Laboratory staff wipe this instrument's front with 70% ethanol, and none of it may creep in between the screen's bezel and the housing.
- The housing has a flat recess for the seal, 253×156 mm with 12.5 mm corners and 1 mm deep.
- In its middle is the window: 238.8 mm wide and about 148 high, widened to 247.2 over the middle 122 mm of its height.
- The bezel's flange closes the recess. At the short sides screws hold it down, so the gap is 1 mm; along the top and bottom, hooks let it rise to 1.1 mm.
- The bezel's frame, 238.2×146.2 mm, and its bosses, out to 246.8 mm, pass through the seal.
- The seal must stay put while the bezel is fitted.
- Rooms are at 10 to 40 °C.
- 1,000 are needed a year.

The gap varies between 1 and 1.1 mm, so the seal has to be soft and thicker than both. Foam of 1.5 mm is squeezed by 0.5 / 1.5 = 33% at the screws and still by 0.4 / 1.5 = 27% at the hooks.

It is closed-cell, since open cells would soak up the ethanol, and self-adhesive, so it stays in the recess while the bezel goes in. The outline is flat, and a steel-rule die cuts it in one piece, without joints for liquid to find.

The outside fills the recess. The inside follows the window with its two wider parts, which leaves 4.5 mm of foam along top and bottom. Beside the bosses only 3 mm remain, the narrowest place. The inner corners are rounded by 2 mm.

The part in CadQuery (millimetres):

```python
"""Bezel seal. Squeezed by a third between the bezel's flange and the shell."""

import cadquery as cq

BEZEL_W = 254
BEZEL_H = 158
BEZEL_R = 13
LCD_W = 235
LCD_H = 143
WINDOW_W = LCD_W + 3.8
WINDOW_H = LCD_H + 4
EARS_W = 247
EARS_H = 122
SEAL_T = 1.5


def seal_outline():
    return cq.Sketch().rect(BEZEL_W - 1, BEZEL_H - 2).vertices().fillet(BEZEL_R - 0.5).reset()


window = (
    cq.Workplane("XY")
    .rect(WINDOW_W, WINDOW_H)
    .extrude(SEAL_T)
    .union(cq.Workplane("XY").rect(EARS_W, EARS_H).extrude(SEAL_T))
    .edges("|Z")
    .fillet(2)
)

result = cq.Workplane("XY").placeSketch(seal_outline()).extrude(SEAL_T).cut(window)
```
